Each focus knob of a microscope is hollow. This part closes the hollow under the knob's outer web and steadies the fine-focus shaft. Heights are from the shoulders of three posts, angles about the shaft.

- Posts: radius 16.5 mm, at 80, 180 and 280°. Each ends in a spigot 4.35 mm across and 1.7 mm high, tapped for a screw that clamps knob, plate and post together.
- Fine shaft: 3.4 to 3.45 mm, on the axis. Its other bearing is the same part in the opposite knob, 84 mm away.
- Gear stub, in one knob only: 2.45 mm, at radius 11.4 mm and -18.5°, ending at height 1.8 mm.
- Knob: bore 43.2 mm; its web, with a 14 mm hole, bears on the part's outer face.
- A spring washer, 7 mm across, presses on the outer face round the shaft with 10 N.
- Greased, 5 to 40 °C, turned daily for years.
- 8,000 a year.

The plate is both a lid and a bearing, so it is a full disc of brass, which is bearing enough for greased shafts turned by hand. It is laser cut from C260 sheet. The holes are then drilled and reamed, because a laser-cut edge is too rough to run a shaft in.

At 1.9 mm it is 0.2 mm thicker than the spigots are high. The knob's web therefore clamps the plate and not the spigot ends. Such a short bearing is enough for the shaft, since its two bearings are 84 mm apart.

The shaft's hole is 3.5 mm and the stub's 2.5 mm. Three 4.5 mm holes fit over the 4.35 mm spigots with 0.15 mm of play, so the plate can settle to where the gears run freely before the screws are tightened.

A diameter of 42.8 mm leaves 0.2 mm all round in the knob and stops dust that enters through the web's hole. Both knobs take the same plate; in one of them the stub's hole stays empty.

The part in build123d (millimetres):

```python
"""Gear plate."""

from math import acos, cos, degrees, radians, sin, tan
from build123d import *

CUT = Mode.SUBTRACT
DOWN = (0, 0, -1)
ACROSS = Plane.XZ  # outlines in (x, z); its normal is -y


def polar(r, angle, *z):
    return (r * cos(radians(angle)), r * sin(radians(angle)), *z)


def slope(angle):
    return tan(radians(angle))


def outline(points):
    """A face that looks up, through corners (x, y) or (x, y, radius)."""
    if sum(a[0] * b[1] - b[0] * a[1] for a, b in zip(points, [*points[1:], points[0]])) < 0:
        points = points[::-1]
    corners = []
    for before, (x, y, *r), after in zip([points[-1], *points], points, [*points[1:], points[0]]):
        at = Vector(x, y)
        a, b = ((Vector(p[:2]) - at).normalized() for p in (before, after))
        half = radians(a.get_angle(b) / 2)
        corners.append([at + a * (r[0] / tan(half)), at + (a + b).normalized() * (r[0] / sin(half) - r[0]), at + b * (r[0] / tan(half))] if r else [at])
    edges = []
    for corner, following in zip(corners, [*corners[1:], corners[0]]):
        edges += [Edge.make_three_point_arc(*corner)] if len(corner) == 3 else []
        edges += [Edge.make_line(corner[-1], following[0])]
    return Face(Wire(edges))


def pin(at, d, start, end, draft=0, on=Plane.XY, mode=Mode.ADD):
    """A round boss or hole from start to end, narrowing by the draft."""
    length, base = abs(end - start), Plane(on.from_local_coords((*at, start)), z_dir=on.z_dir * (end - start))
    return add(Solid.make_cone(d / 2, d / 2 - length * slope(draft), length, base) if draft else Solid.make_cylinder(d / 2, length, base), mode=mode)


def drilled(at, along, d, depth, **more):
    return dict(at=tuple(at), along=tuple(along), d=d, depth=depth, **more)


def holes(rows):
    tools = []
    for h in rows:
        d, depth = h.get("ream", h["d"]), h["depth"]
        side = [(h["tap"], 0), (h["tap"], h["tap_depth"]), (d, h["tap_depth"])] if "tap" in h else [(d, 0)]
        if "countersink" in h:
            side = [(h["countersink"], 0), (d, (h["countersink"] - d) / 2)]
        section = outline([(0, -0.5), (side[0][0] / 2, -0.5), *((d / 2, z) for d, z in side), (d / 2, depth), (0, depth + 0.3 * d)])
        tools.append(Plane(h["at"], z_dir=h["along"]) * Solid.revolve(ACROSS * section, 360, Axis.Z))
    add(tools, mode=CUT)


FINE_M = 0.4
SECOND_M = 0.3
FINE_PINION = 11
FINE_WHEEL = 46
SUN_TEETH = 60
INPUT_R, OUTPUT_R, SECOND_SPAN = (module * (FINE_PINION + teeth) / 2 for module, teeth in ((FINE_M, FINE_WHEEL), (FINE_M, SUN_TEETH), (SECOND_M, FINE_WHEEL)))
PLANET_ANGLE = degrees(acos((INPUT_R**2 + OUTPUT_R**2 - SECOND_SPAN**2) / (2 * INPUT_R * OUTPUT_R))) / 2
KNOB_BORE = (44.5, 43.2)
PLATE_T = 1.9
PLATE_SCREWS = [polar(16.5, a) for a in (80, 180, 280)]
POST_SPIGOT = 4.5
INPUT_AT = polar(INPUT_R, -PLANET_ANGLE)
STUB_D = 2.5
FINE_D = 3.5
PLATE_HOLES = [drilled((*p, PLATE_T), DOWN, d - 0.2, 3, ream=d) for p, d in (((0, 0), FINE_D), (INPUT_AT, STUB_D), *((p, POST_SPIGOT) for p in PLATE_SCREWS))]

with BuildPart() as plate:
    pin((0, 0), KNOB_BORE[1] - 0.4, 0, PLATE_T)
    holes(PLATE_HOLES)

result = plate.part
```
